We need a plate that carries a track motor and the inner end of a wheel shaft, and holds their two gears at the right distance. Quantity: 240 a year.

Datum: the wheel shaft's axis on the gear-side face, x toward the motor.
- Shaft: 23 mm behind its bearing. The bearing is 20 x 32 x 7 and goes in from the gear side.
- Motor: behind the plate at x = 96, flange 76 mm, pilot 40 mm, four M5 threads on a 60 mm circle at 45 degrees.
- Four 10 mm posts, bored for M5, meet the rear face at (±50, ±33). They must also centre the plate.
- A closed sheet lies on the gear face and retains the bearing. Its M3 screws sit on a 40 mm circle at 45 degrees; those of the gear case are at (-52, ±52) and (66, ±34).

Tooth load peaks near 620 N. The plate sits inside a sealed hull.

Two bores 96 mm apart decide whether the gears run well, so both belong in one piece. I take 9.53 mm 6061 plate. The laser cuts the outline and windows; the mill then makes all seats and holes, because a laser edge is no bearing seat.

The 32 mm seat is 7 mm deep. That leaves a 2.5 mm ledge with a 29 mm hole, which stops the bearing on one side while the sheet stops it on the other. The motor's pilot sits in a 40 mm bore.

Each post enters a 10 mm seat, 2 mm deep, so the posts locate the plate and their screws only clamp. Screw heads are sunk 5 mm, because the sheet must lie flat over them.

The outline runs 7.5 mm round the centres of the two posts farther from the motor, and 40 mm round the motor's axis. Two small ears reach the outlying case screws. The two windows save weight, and the sheet closes them against grease.

The part in CadQuery (millimetres):

```python
"""Motor plate. Z is the wheel shaft's axis, and X points to the motor; the gear-side face lies at z = -85.03 and looks toward -Z."""

import math
import cadquery as cq

CLEARANCE = {2: 2.4, 3: 3.4, 4: 4.5, 5: 5.5, 6: 6.6, 8: 9}  # ISO 273, medium
COUNTERBORE = {2: 4.4, 3: 6, 4: 7.5, 5: 9.5, 6: 11, 8: 14}
BEARINGS = {"6001": (12, 28, 8), "6801": (12, 21, 5), "6803": (17, 26, 5), "6804": (20, 32, 7), "6807": (35, 47, 7),
            "7201": (12, 32, 10), "6909": (45, 68, 12), "3805": (25, 37, 10)}  # bore, outside, width
HOUSING_DEPTH = 50
HOUSING_POSTS = (50, 33)
COVER_T, POST_L, MOTOR_PLATE_T = 4.5, 21, 9.53
POST_D, POST_SEAT = 10, 2  # the posts sit in bored seats, and so centre the motor plate on the shafts
COVER_Z = -HOUSING_DEPTH - COVER_T
MOTOR_PLATE_Z = COVER_Z - POST_L - MOTOR_PLATE_T  # its face toward the gears
TRACK_MODULE = 1.5
TRACK_TEETH = 85
PINION_TEETH = 43
TRACK_CENTRES = TRACK_MODULE * (TRACK_TEETH + PINION_TEETH) / 2
TRACK_MOTOR_PCD = 60
TRACK_MOTOR_PILOT = 40
RETAINER_PCD = 40
CASE_EAR = (-52, 52)
CASE_WAIST = (66, 34)


def polar(r, angle):
    return r * math.cos(math.radians(angle)), r * math.sin(math.radians(angle))


def level(z):
    return cq.Workplane("XY", origin=(0, 0, z))


def on_circle(pcd, count, start=0):
    return [polar(pcd / 2, start + 360 * k / count) for k in range(count)]


def wraps(circles):
    """For circles (x, y, r) in anticlockwise order: the angles between which a taut band lies on each."""
    leaves = [math.degrees(math.atan2(b[1] - a[1], b[0] - a[0]) - math.acos((a[2] - b[2]) / math.dist(a[:2], b[:2])))
              for a, b in zip(circles, circles[1:] + circles[:1])]
    return [(on, on + (off - on) % 360) for on, off in zip(leaves[-1:] + leaves[:-1], leaves)]


def band(*circles):
    """The plate inside a taut band round the circles."""
    outline = level(MOTOR_PLATE_Z)
    for k, ((x, y, r), (on, off)) in enumerate(zip(circles, wraps(circles))):
        start, middle, end = [(x + dx, y + dy) for dx, dy in (polar(r, a) for a in (on, (on + off) / 2, off))]
        outline = outline.lineTo(*start) if k else outline.moveTo(*start)
        outline = outline.threePointArc(middle, end)
    return outline.close().extrude(MOTOR_PLATE_T)


def make_motor_plate():
    posts = [(x, y) for x in (-HOUSING_POSTS[0], HOUSING_POSTS[0]) for y in (-HOUSING_POSTS[1], HOUSING_POSTS[1])]
    case_screws = [(x, side * y) for x, y in (CASE_EAR, CASE_WAIST) for side in (-1, 1)]
    track_motor_screws = [(x + TRACK_CENTRES, y) for x, y in on_circle(TRACK_MOTOR_PCD, 4, 45)]
    _, bearing_d, bearing_t = BEARINGS["6804"]

    plate = band((-HOUSING_POSTS[0], HOUSING_POSTS[1], 7), (-HOUSING_POSTS[0], -HOUSING_POSTS[1], 7), (TRACK_CENTRES, 0, 39.99))
    for y in (-1, 1):
        ear = band((-HOUSING_POSTS[0], y * HOUSING_POSTS[1], 7.5), (CASE_EAR[0], y * CASE_EAR[1], 5))
        window = (
            level(MOTOR_PLATE_Z)
            .polyline([(-40, y * 6), (-24, y * 6), (-16, y * 22), (38, y * 22), (38, y * 32), (-40, y * 32)])
            .close()
            .extrude(MOTOR_PLATE_T)
            .edges("|Z")
            .fillet(4.2)
        )
        plate = plate.union(ear).cut(window)

    # Holes from the gear side; every pattern is symmetric about the X axis
    gear_side = cq.Workplane(cq.Plane(origin=(0, 0, MOTOR_PLATE_Z), xDir=(1, 0, 0), normal=(0, 0, -1)))
    plate = (
        plate.copyWorkplane(gear_side)
        .pushPoints([(0, 0)])
        .cboreHole(29, bearing_d, bearing_t)
        .pushPoints([(TRACK_CENTRES, 0)])
        .hole(TRACK_MOTOR_PILOT)
        .pushPoints(posts + track_motor_screws)
        .cboreHole(CLEARANCE[5], COUNTERBORE[5], 5)
        .pushPoints(on_circle(RETAINER_PCD, 4, 45) + case_screws)
        .hole(3)
    )

    # Post seats in the far face
    plate = (
        plate.copyWorkplane(level(MOTOR_PLATE_Z + MOTOR_PLATE_T))
        .pushPoints(posts)
        .circle(POST_D / 2)
        .cutBlind(-POST_SEAT)
    )

    # Lead-in of the bearing seat
    return (
        plate.faces("<Z")
        .edges("%CIRCLE")
        .filter(lambda e: abs(e.radius() - bearing_d / 2) < 1e-3)
        .chamfer(0.5)
    )


result = make_motor_plate()
```
